This piece hangs a gripper from a small robot's forearm, and a levelling rod keeps it upright.

All positions are from the wrist's axis, on the arm's middle plane.

- Forearm: two ball bearings of 3 mm bore, their inner rings 5.2 mm across and 18 mm apart face to face. The outer rings must not be touched.
- Levelling rod: its eye, 12 mm across and 3.5 mm thick, turns on a 5 mm steel sleeve 15.5 mm forward and 25.7 mm up. The rod leaves backward and swings through 91°.
- Gripper frame: 3 mm plate, its top 4.5 mm below the axis, with 3.4 mm holes 8 and 18 mm forward.
- Room: a camera bracket begins 23.8 mm forward.
- Load: 600 N in the rod when the arm stalls.
- 200 a year.

Threads are needed from both sides and from below, and a rod must swing inside. That makes it a solid piece: milled from 6061 flat bar.

The body is 17 mm wide. A 5 mm nose stands out 0.5 mm on each side and bears on the inner ring alone, so the pivot screws, M3 from each end, can be tight while the wrist turns freely.

Above, a 4 mm slot forms a fork with legs of 6.5 mm. The rod's sleeve passes through one leg and the slot, and butts on the other leg, where its M3 screw is held. A recess sinks the head. If each leg takes half of 600 N, the screw's core sees 300 / 4.5 = 67 MPa.

The foot is flat, with two M3 threads 7 mm deep for the gripper. The front face ends at 23 mm, clear of the camera bracket.

CAD program (CadQuery, mm):

```python
"""Wrist bracket, drawn on its side: x is forward, y up and z across the arm, from the wrist's axis on the arm's middle plane."""

from math import cos, radians, sin
import cadquery as cq


def polar(r, angle, about=(0, 0)):
    return (about[0] + r * cos(radians(angle)), about[1] + r * sin(radians(angle)))


PITCH = {2.5: 0.45, 3: 0.5, 4: 0.7, 5: 0.8, 6: 1, 8: 1.25}
F623 = (3, 10, 4, 5.2, 11.5, 1)
SLEEVE_D = 5
SLEEVE_LENGTH = 4
LEVEL_FRONT = polar(30, 59)
FORE_IN = 10
TRIANGLE_IN = SLEEVE_LENGTH / 2
FORE_RING_IN, NOSE_D, NOSE = FORE_IN - F623[5], 5, 0.5  # a nose bears on an inner ring alone
WRIST_HALF = FORE_RING_IN - NOSE
PIVOT_THREAD = 7.5
WRIST_FOOT, WRIST_BACK, WRIST_FACE, WRIST_SCREWS_F, WRIST_FORK = 4.5, 6.5, 23, (8, 18), 17
WRIST_RECESS_D = 9
WRIST_RECESS = 2.8
WRIST_PIN_HOLE = SLEEVE_D + 0.1


def rod(d, z0, z1, point=(0, 0)):
    return cq.Workplane("XY", origin=(*point, z0)).circle(d / 2).extrude(z1 - z0)


def screw_holes(d, depth):
    """Holes up into the foot."""
    return (
        cq.Workplane("XZ", origin=(0, -WRIST_FOOT, 0))
        .pushPoints([(f, 0) for f in WRIST_SCREWS_F])
        .circle(d / 2)
        .extrude(-depth)
    )


WRIST_CROWN = LEVEL_FRONT[1] + 7.5
WRIST_OUTLINE = [(WRIST_FACE, -WRIST_FOOT, 1), (WRIST_FACE, WRIST_CROWN, 7.4), (8, WRIST_CROWN, 7.4), (8, 10, 12), (-WRIST_BACK, 5, 5), (-WRIST_BACK, -WRIST_FOOT, 5)]

body = (
    cq.Workplane("XY")
    .polyline([(x, y) for x, y, _ in WRIST_OUTLINE])
    .close()
    .extrude(WRIST_HALF, both=True)
)
for x, y, r in WRIST_OUTLINE:
    body = body.edges(cq.selectors.NearestToPointSelector((x, y, 0))).fillet(r)

fork = (
    cq.Workplane("XY", origin=(0, WRIST_FORK, -TRIANGLE_IN))
    .box(WRIST_FACE + 1, WRIST_CROWN + 1 - WRIST_FORK, 2 * TRIANGLE_IN, centered=False)
)

result = (
    body
    .union(rod(NOSE_D, -FORE_RING_IN, FORE_RING_IN))
    # the pivot's threads, one from each nose
    .cut(rod(3 - PITCH[3], -FORE_RING_IN, FORE_RING_IN))
    .cut(rod(3, -FORE_RING_IN, -FORE_RING_IN + PIVOT_THREAD))
    .cut(rod(3, FORE_RING_IN - PIVOT_THREAD, FORE_RING_IN))
    # the fork and its pin
    .cut(rod(3, -WRIST_HALF, WRIST_HALF, LEVEL_FRONT))
    .cut(fork)
    .cut(rod(WRIST_PIN_HOLE, 0, WRIST_HALF, LEVEL_FRONT))
    .cut(rod(WRIST_RECESS_D, WRIST_HALF - WRIST_RECESS, WRIST_HALF, LEVEL_FRONT))
    # the screws' threads, with the tap drill running on below
    .cut(screw_holes(3, 7))
    .cut(screw_holes(3 - PITCH[3], 7 + 2 * PITCH[3]))
)
```
